40,000 a year of a coloured trim strip are needed for the two arms of a pool cleaner's carrying handle. It covers the joint that runs down the middle of each arm's outer face.

Points on that face's centre line, as distance out from the machine's middle and height above the handle's pivot: (171, 45), (169, 85), (163, 125), (154, 167), (144, 193), (127, 211), (100, 221), (74, 225). The arm's half width there grows from 27 to 30 mm and falls to 28 at the last point. The face is crowned: 1.5 mm in from its edges it lies 0.6 mm lower than in the middle.

A side cover hides the arm below a height of about 88. At heights of about 82 to 90 the handle swings in a notch in the cover's top edge, whose outer side is 173.8 mm out. From there down to 65 the cover's inside is over 180 mm out. The strip carries no lifting load, only knocks and wet hands, in sun and chlorinated water.

This is a skin that follows the arm, so the choices are its thickness, its ends and how it leaves the mould. It is moulded in ASA, which keeps its colour in the sun, and bonded on with a 0.1 mm gap for adhesive.

At 1.8 mm thick it still leaves about 2.9 mm to the side cover's notch as the handle swings. Its long edges stop 2 mm inside the arm's width, so the arm's edge takes the knocks from front and rear. Those from the side land on the strip, which stands 1.9 mm proud of the arm.

The lower end lies just under a height of 65, out of sight behind the cover. The upper end stops about 79 mm from the machine's middle.

The strip bends through almost a right angle. It therefore lies tilted 45 degrees in the mould, so that both legs release in one pull. The two ends are cut along that pull with 1 degree of draft, and no slide is needed.

CAD program (CadQuery, mm):

```python
"""Handle facing."""

import math
import cadquery as cq

ARM_ROWS = [((171, -22), (150, -22), 14), ((171, -10), (150, -10), 22), ((171, 10), (150, 10), 26), ((171, 45), (150, 45), 27), ((169, 85), (149, 83), 27.5),
            ((163, 125), (142, 119), 28), ((154, 167), (131, 151), 29), ((144, 193), (122, 165), 29.5), ((127, 211), (110, 172), 30), ((100, 221), (94, 175), 30),
            ((74, 225), (74, 177), 28), ((62, 225), (62, 179), 25), ((56, 224), (56, 183), 21.5)]
FACING_T = 1.8
FACING_TILT = 45
FACING_ENDS = (-77, 105)


def tan(angle):
    return math.tan(math.radians(angle))


def slab(x0, x1, y0, y1, z0, z1, draft):
    """A block of that outline at z0, which narrows toward z1."""
    return (
        cq.Workplane("XY", origin=((x0 + x1) / 2, (y0 + y1) / 2, z0))
        .rect(x1 - x0, y1 - y0)
        .extrude(z1 - z0, taper=draft)
    )


def arm_stations():
    """The rows at close, even steps."""
    steps = [0.0]
    for a, b in zip(ARM_ROWS, ARM_ROWS[1:]):
        steps.append(steps[-1] + math.dist(a[0], b[0]) + math.dist(a[1], b[1]))
    outer, inner = (
        cq.Edge.makeSpline([cq.Vector(row[2], -row[k][0], row[k][1]) for row in ARM_ROWS], parameters=steps)
        for k in (0, 1)
    )
    return [[line.positionAt(steps[-1] * k / 32, mode="parameter") for line in (outer, inner)] for k in range(33)]


def arm_frame(k, outer, inner):
    start = cq.Vector(0, outer.y, outer.z)
    across = cq.Vector(0, inner.y - outer.y, inner.z - outer.z).normalized()
    along = across.cross(cq.Vector(-1, 0, 0)) * (tan(2) * {0: 1, 32: -1}.get(k, 0))  # draft on the arm's two ends, which lie beyond the strip's
    return outer.x, lambda w, u: start + (cq.Vector(1, 0, 0) + along) * w + across * u


def facing_body(near, far):
    sections = []
    for k, (outer, inner) in enumerate(arm_stations()):
        w, at = arm_frame(k, outer, inner)
        edge, drop = w - 2, 0.6 * (w - 2) / (w - 1.5)
        sections.append(cq.Wire.makePolygon(
            [at(0, -near), at(edge, drop - near), at(edge, drop - far), at(0, -far), at(-edge, drop - far), at(-edge, drop - near)],
            close=True,
        ))
    return cq.Workplane(obj=cq.Solid.makeLoft(sections))


result = facing_body(0.1, 0.1 + FACING_T).intersect(
    slab(-40, 40, *FACING_ENDS, 140, 280, draft=1).rotate((0, 0, 0), (1, 0, 0), FACING_TILT)
)
```
